A stiffener for the thin upper skin of a drone's wing, ahead of the spar.

- It runs straight in plan, swept 22.4°, parallel to the spar and 44 mm ahead of it.
- Ribs 3 mm thick cross it at 380, 471, 495, 645 and 715 mm from the aircraft's midline. It should be held by all of them.
- The skin's inner face lies about 22 mm above the chord plane at the first rib, 21 at the third, 19 at the fourth and 17 at the last.
- The ribs can spare a notch about 4 mm deep in their upper edges.
- Load: 270 Pa of suction in a 3 g pull-up, over a strip of skin about 60 mm wide.
- It is enclosed in the wing, at -10 to 60 °C.
- Two per aircraft, 300 a year.

Between the third and fourth ribs the skin is unsupported for 150 mm of span, or 162 mm along the stringer. That bay sets the size.

The suction gives 0.00027 × 60 = 0.016 N/mm. Over 162 mm, simply supported, it makes 53 N mm. A strip 3 mm thick and 4 mm deep has a section modulus of 8 mm³, so it sees about 7 MPa, low for plywood. A deeper one would cut further into the ribs.

I cut it on edge from 3 mm plywood sheet by laser and varnish it. The upper edge can then follow the skin's slight curve exactly, which a straight sawn strip would have to be bent to. The lower edge runs parallel to it, 4 mm below.

The piece is about 370 mm long and reaches just past the outer faces of the first and last ribs, so that every notch holds it over its full width.

The model, in build123d:

```python
"""Front stringer, drawn flat. x runs outward along it, from a point 408 mm from the aircraft's midline;
y is the height above the chord plane, and z runs through the thickness."""

import math
from bisect import bisect
from build123d import *

HALF_SPAN = 800
NOSE_Y, TAIL_Y = 403, -343
JOINT_X, JOINT_GAP = 222, 1.6
PANEL_X = JOINT_X + JOINT_GAP / 2
LEAD_Y, LEAD_SWEEP = 154, 31.5  # leading edge at the joint
TRAIL_Y, TRAIL_SWEEP = -232, 22.4
WEDGE = 0.1  # slope of the flat rear part of the upper surface
CROWN = 0.68  # share of the chord that is curved
UNDER = 0.7  # depth of the lower surface against the upper one
TIP_X, TIP_RAKE, TIP_END = 694, 126, 801  # the leading edge curves back from TIP_X, by TIP_RAKE at TIP_END
TIP_ROUND = 48  # the section closes over this last stretch of span
CUSP_X, CUSP_SLOPE, CUSP_EASE = 165, 1.8, 90  # the trailing edge runs back into the tail
BODY_HALF, WIDEST_Y = 76, 200
BODY = [
    (TAIL_Y, 30.5, 1.37, 1.17, 20, 0.30),
    (-320, 35, 1.30, 1.0, 21, 0.34),
    (-270, 39.5, 1.24, 0.75, 24, 0.45),
    (-150, 46, 1.15, 0.5, 38, 0.84),
    (-50, 56, 1.00, 0.2, 52, 1.05),
    (50, 67, 0.87, 0.0, 59, 1.10),
    (WIDEST_Y, BODY_HALF, 0.77, 0.0, 62, 1.08),
    (275, 73.5, 0.74, 0.0, 62, 0.99),
    (320, 67, 0.71, 0.0, 58, 0.92),
    (362, 48.5, 0.71, 0.0, 52, 0.90),
    (385, 29.5, 0.73, 0.0, 49, 0.90),
    (NOSE_Y, 0, 0.75, 0.0, 46, 0.90),
]
WALL = 0.7
EDGE = WALL + 0.01  # height of each skin at the trailing edge
SEAM = 0.05  # half of the glue line between two skins
BOND = 0.15  # thickened epoxy between a skin and its frame
PLY = 3
HINGE_X = 351
ELEVON_CHORD = 70
ROTOR_X = 483
STRINGERS_V, STRINGER_DEPTH = {"front": 150, "rear": 62}, 4  # they halve the upper skin's bays beyond the joiners
SOCKET_WIDTH = 21
ROOT_RIB_X, JOINER_RIB_X = PANEL_X + PLY / 2, 380
BOOM_RIBS_X = (ROTOR_X - (SOCKET_WIDTH + PLY) / 2, ROTOR_X + (SOCKET_WIDTH + PLY) / 2)
PANEL_RIBS = {
    ROOT_RIB_X: [],  # closed against rain
    300: [(45, 85), (-3, 37), (-65, -41), (-113, -84), (-190, -139)],
    JOINER_RIB_X: [(-3, 35), (-96, -41), (-195, -139)],
    BOOM_RIBS_X[0]: [(-114, -56), (-215, -155)],
    BOOM_RIBS_X[1]: [(-114, -56), (-225, -165)],
    645: [(-205, -135), (-285, -227)],
    715: [(-232, -207)],
}
TIP_RIB_X = max(PANEL_RIBS)


def tan(degrees):
    return math.tan(math.radians(degrees))


def curve(xs, ys):
    """The natural cubic spline through a column of sizes, as a function."""
    steps = [b - a for a, b in zip(xs, xs[1:])]
    rates = [(b - a) / h for a, b, h in zip(ys, ys[1:], steps)]
    bend = [0.0] * len(xs)
    for _ in range(40):
        for i in range(1, len(xs) - 1):
            bend[i] = (6 * (rates[i] - rates[i - 1]) - steps[i - 1] * bend[i - 1] - steps[i] * bend[i + 1]) / (2 * (steps[i - 1] + steps[i]))

    def value(x):
        i = min(max(bisect(xs, x) - 1, 0), len(steps) - 1)
        t = (x - xs[i]) / steps[i]
        return ys[i] + t * (ys[i + 1] - ys[i]) - t * (1 - t) * ((2 - t) * bend[i] + (1 + t) * bend[i + 1]) * steps[i] ** 2 / 6

    return value


body_y, body_half, *body_columns = zip(*BODY)
half_squared = curve(body_y, [w * w for w in body_half])
aspect, fullness, blend, belly = (curve(body_y, column) for column in body_columns)


def lead(x):
    out = max(abs(x) - TIP_X, 0) / (TIP_END - TIP_X)
    return LEAD_Y - (abs(x) - JOINT_X) * tan(LEAD_SWEEP) - TIP_RAKE * (1 - math.sqrt(max(1 - out * out, 0)))


def trail(x):
    cusp = CUSP_SLOPE * (math.hypot(max(CUSP_X - abs(x), 0), CUSP_EASE) - CUSP_EASE)
    return TRAIL_Y - (abs(x) - JOINT_X) * tan(TRAIL_SWEEP) - cusp


def crown(x, y):
    """0 at the wing's leading edge, 1 where its flat rear part begins."""
    return 1 - max(1 - (lead(x) - y) / (CROWN * (lead(x) - trail(x))), 0) ** 3


def height_squared(x, y):
    """Wing and body, blended into one surface. Negative ahead of the outline."""
    closing = max(1 - (max(abs(x) - HALF_SPAN + TIP_ROUND, 0) / TIP_ROUND) ** 3, 0)
    wing = (WEDGE * max(y - trail(x), 0) * closing) ** 2 * crown(x, y)
    if abs(x) > CUSP_X:
        return wing
    body = aspect(y) ** 2 * (half_squared(y) - x * x) * (1 + max(fullness(y), 0) * (x / 40) ** 2)
    size = blend(y) ** 2
    return max(wing, body) + max(1 - abs(wing - body) / size, 0) ** 3 * size / 6


def height(x, y, side):
    """Distance of the outer surface from the chord plane: side 1 above, -1 below."""
    share = 1 if side > 0 else UNDER + (belly(max(y, TAIL_Y)) - UNDER) * math.exp(-((x / BODY_HALF) ** 4))
    return SEAM + share * math.sqrt(max(height_squared(x, y), 0)) + EDGE * max(crown(x, y), 0)


def normal(x, y, side):
    step = math.copysign(1e-5, x)
    z = height(x, y, side)
    return Vector((height(x - step, y, side) - z) / step, (height(x, y - abs(step), side) - z) / abs(step), side).normalized()


def inner(x, y, side, depth=WALL + BOND):
    """The z of the surface that lies a depth under the outer one. By default: of what is bonded inside a skin."""
    n = normal(x, y, side)
    downhill = math.atan2(n.Y, n.X)
    lean = math.degrees(math.acos(abs(n.Z)))
    ball = [(depth * math.sin(math.radians(a)), depth * math.cos(math.radians(a))) for a in ([lean] if lean < 20 else range(20, 91, 5))]
    return side * min(height(x + r * math.cos(downhill), y + r * math.sin(downhill), side) - h for r, h in ball)


CUT = Mode.SUBTRACT
HINGE_SLOPE = WEDGE / math.cos(math.radians(TRAIL_SWEEP))
HINGE = Pos(HINGE_X, trail(HINGE_X) + ELEVON_CHORD * HINGE_SLOPE / WEDGE) * Rot(0, 0, -TRAIL_SWEEP)


def plan(u, v):
    """x and y of a point of the hinge frame."""
    point = (HINGE * Pos(u, v)).position
    return point.X, point.Y


def along_span(x, v):
    """u and y where the line at v crosses x."""
    u = (x - plan(0, v)[0]) * HINGE_SLOPE / WEDGE
    return u, plan(u, v)[1]


def evenly(first, last, count):
    return [first + (last - first) * k / count for k in range(count + 1)]


def under_skin(v, side, first, last, depth, proud=0):
    """The side view of a strip that lies inside a skin along the line at v, from u to u."""
    skin = [(u, min(side * inner(*plan(u, v + t), side) for t in (PLY / 2, -PLY / 2))) for u in evenly(first, last, 14)]
    with BuildSketch() as sketch:
        with BuildLine():
            outer, deep = (Spline(*((u, side * (z - d)) for u, z in skin)) for d in (-proud, depth))
            for end in (0, 1):
                Line(outer @ end, deep @ end)
        make_face()
    return sketch.sketch


def plate(shape, *holes):
    with BuildPart() as piece:
        with BuildSketch():
            add(shape)
            for hole in holes:
                add(hole, mode=CUT)
        extrude(amount=PLY / 2, both=True)
    return piece.part


which = "front"

v, last = STRINGERS_V[which], TIP_RIB_X + (PLY if which == "front" else 0.8)

result = plate(under_skin(v, 1, along_span(JOINER_RIB_X - PLY, v)[0], along_span(last, v)[0], STRINGER_DEPTH))
```
